On a frame that grips glass, two suction cups ride on each of these bars, one on either side of its middle. Each cup's holder is 80 mm long, has a 45.5 mm square bore and must be set by hand with its middle anywhere from 155 to 455 mm from the bar's centre, in steps of 30 mm at most. A 7 mm point enters the bar from the back to fix each setting. The bar is welded to a steel sleeve and gussets, which hold it over its middle 224 mm. If one vacuum circuit fails, a single cup carries 2,085 N in any direction, at its face, 176 mm in front of the bar's axis and 43.5 mm to one side. Holders mustn't slip off the ends. Outdoors; 80 bars a year.

With its cup at the outermost setting, the free part bends with 2,085 N x (455 - 112) mm = 715 N m. Square tube of 45 x 3 mm has about 6.1 cm³, so the bending stress is 117 MPa, well within S355. At the first setting hole it is about the same: the moment is smaller, but so is the section. As the cup stands off the bar, a load across the bar also twists it, with 2,085 N x 176 mm = 367 N m. That adds 35 MPa of shear, which makes 132 MPa together. A slanting load, which bends the bar toward a corner, brings this to about 170 MPa at worst, still under half of S355's 355 MPa.

Precision tube gives the holders 0.25 mm of play a side without machining the outside. It is sawn to 1,070 mm, drilled, welded to its sleeve and gussets, and only then zinc-plated with them: welding over zinc gives harmful fumes and porous welds.

Thirteen 7.5 mm holes on each side of the middle, 25 mm apart, give the settings. They are only in the back wall, so the other three stay whole where the bar bends.

A cross hole of 8.5 mm, 22 mm from each end, takes an 8 mm pin that stops a holder from sliding off. At the last setting, the holder's edge is still 14 mm short of that pin.

The model, in OpenSCAD:

```openscad
// Upright.

$fn = 96;

END_PIN = 22;
UPRIGHT = 45;
UPRIGHT_L = 1070;
DOG_HOLE = 7.5;
UPRIGHT_SETTINGS = [155 : 25 : 455];
UPRIGHT_WALL = 3;
FRAME_R = 6;
eps = 0.01;

module rectangle(size, radius) {
    offset(r = radius) offset(delta = -radius) square(size, center = true);
}

// Rectangular tube along x, size[0] in y and size[1] in z.
module tube(size, wall, radius, length) {
    rotate([90, 0, 90])
        linear_extrude(length, center = true)
            difference() {
                rectangle(size, radius);
                rectangle([size[0] - 2 * wall, size[1] - 2 * wall], radius - wall);
            }
}

difference() {
    tube([UPRIGHT, UPRIGHT], UPRIGHT_WALL, FRAME_R, UPRIGHT_L);

    for (s = [-1, 1]) {
        translate([s * (UPRIGHT_L / 2 - END_PIN), 0, 0])
            cylinder(d = 8.5, h = UPRIGHT + 2 * eps, center = true);

        // Dog holes, through the lower wall only
        for (x = UPRIGHT_SETTINGS)
            translate([s * x, 0, -UPRIGHT / 2 - eps])
                cylinder(d = DOG_HOLE, h = UPRIGHT / 2 + eps);
    }
}
```
